Two of these tyres carry and drive a small indoor robot car. Datum: the tyre's mid-plane, on the wheel axis.

- Rolling diameter: 43 mm.
- Hub: 27 mm across and 10.8 mm wide, centred, with a rounded outer edge. Inboard, teeth of the same diameter run on for 2.5 mm. A central well is 25 mm across and 4 mm wide. Two opposite keys, 3 mm wide, cross it and reach 26.7 mm.
- Inboard, a 12 x 10 mm gearbox on the wheel axis comes within 3.9 mm of the mid-plane. A deck edge stands 11.1 mm from it.
- The car's centre is 35.6 mm inboard. The whole tyre stays within 50 mm of it in plan.
- Load 2.4 N, torque up to 0.056 N m, on smooth dry floors.
- Fitted by hand, without glue.
- 6,000 a year.

Grip on smooth floors and a fit without glue both point to soft natural rubber, pressed and cured in a two-part mould.

The bore is moulded at 26.1 mm, 0.9 mm under the hub, so the tyre holds by its own stretch. A rib lies in the hub's well and stops it from walking sideways. Two notches fit the keys, which each push with 56 / (2 x 12.9) = 2.2 N at full torque.

The tyre is 19 mm wide and overhangs its 10.8 mm seat by 4.1 mm on each side. Its side is 37 mm across, so its furthest corner lies 48.7 mm from the car's centre. The 28.6 mm mouth clears the gearbox corners by about 6.5 mm.

The crown drops 0.5 mm toward the shoulders. Twenty wavy cross grooves are 1 mm deep. The mould parts in a fine groove round the middle, where flash doesn't touch the floor.

The part in build123d (millimetres):

```python
"""Tyre."""

from math import hypot
from build123d import *

hub_d = 27
hub_w = 10.8
hub_edge_r = 1
drive_key_span, drive_key_w = 26.7, 3  # two keys cross the well and drive the tyre
well_d, well_w = 25, 4  # a rib of the tyre lies in this well
tyre_d, tyre_w = 43, 19
tyre_mouth_d, tyre_mouth_r, tyre_wall_d = 28.6, 0.8, 37
tyre_lip_d, tyre_step_d, tyre_lip_w = 27.2, 28.2, 0.8  # a ledge in the mouth, just outside the hub
crown_w, crown_drop, shoulder_r = 14, 0.5, 5
tyre_stretch = 0.9  # bore and rib are drawn as moulded, 3 % under the hub
tread_count, tread_depth = 20, 1
groove_w, groove_waist, groove_wave = 2.8, 0.9, 1
centre_groove_w, centre_groove_depth = 0.5, 0.2
root_r = 0.5


def drive_keys():
    with BuildSketch() as keys:
        Rectangle(drive_key_span, drive_key_w)
        Circle(well_d / 2 - tyre_stretch, mode=Mode.SUBTRACT)
    return keys.sketch


def tyre_section(depth):
    """The tyre's section, that deep under the crown."""
    crown, side, lip = tyre_d / 2 - depth, tyre_w / 2, hub_w / 2 + tyre_lip_w
    bore, rib = (hub_d - tyre_stretch) / 2, (well_d - tyre_stretch) / 2
    with BuildSketch(Plane.XZ) as section:
        with BuildLine():
            tread = ThreePointArc((crown - crown_drop, -crown_w / 2), (crown, 0), (crown - crown_drop, crown_w / 2))
            for end, way in ((0, -1), (1, 1)):
                shoulder = RadiusArc(tread @ end, (tyre_wall_d / 2 - depth, way * side), -way * shoulder_r)
                Polyline(shoulder @ 1, (tyre_mouth_d / 2, way * side), (tyre_step_d / 2, way * lip), (tyre_lip_d / 2, way * lip),
                         (hub_d / 2, way * (hub_w / 2 - hub_edge_r / 2)), (bore, way * (hub_w / 2 - 1.5 * hub_edge_r)), (bore, way * well_w / 2), (rib, way * well_w / 2))
            Line((rib, -well_w / 2), (rib, well_w / 2))
        make_face()
        fillet([v for v in section.vertices() if abs(hypot(v.X, v.Y) - hypot(tyre_mouth_d / 2, side)) < 0.01], tyre_mouth_r)
        fillet([v for v in section.vertices() if abs(v.X - rib) < 0.01], root_r)
    return section.sketch


side = tyre_w / 2 + 1
with BuildPart() as tyre:
    revolve(tyre_section(0), axis=Axis.Z)
    # cross grooves: a wave, wide at the shoulders and narrow at the crown
    with BuildSketch(Plane.YZ.offset(tyre_mouth_d / 2 + tread_depth), mode=Mode.PRIVATE) as groove:
        with BuildLine():
            for end in (-1, 1):
                flanks = [ThreePointArc((hand * groove_waist / 2, 0), (end * groove_wave + hand * groove_w / 4, end * side / 2), (end * groove_wave / 2 + hand * groove_w / 2, end * side))
                          for hand in (-1, 1)]
                Line(flanks[0] @ 1, flanks[1] @ 1)
        make_face()
    cutter = extrude(groove.sketch, amount=tyre_d / 4, dir=(1, 0, 0), mode=Mode.PRIVATE)
    with PolarLocations(0, tread_count):
        add(cutter, mode=Mode.SUBTRACT)
    # the carcass is the floor of the grooves
    revolve(tyre_section(tread_depth), axis=Axis.Z)
    # notches for the hub's keys, open to both sides
    extrude(drive_keys(), amount=hub_w / 2, both=True, mode=Mode.SUBTRACT)
    # a fine groove round the crown
    with BuildSketch(Plane.XZ):
        with Locations((tyre_d / 2, 0)):
            Rectangle(2 * centre_groove_depth, centre_groove_w)
    revolve(axis=Axis.Z, mode=Mode.SUBTRACT)

result = tyre.part
```
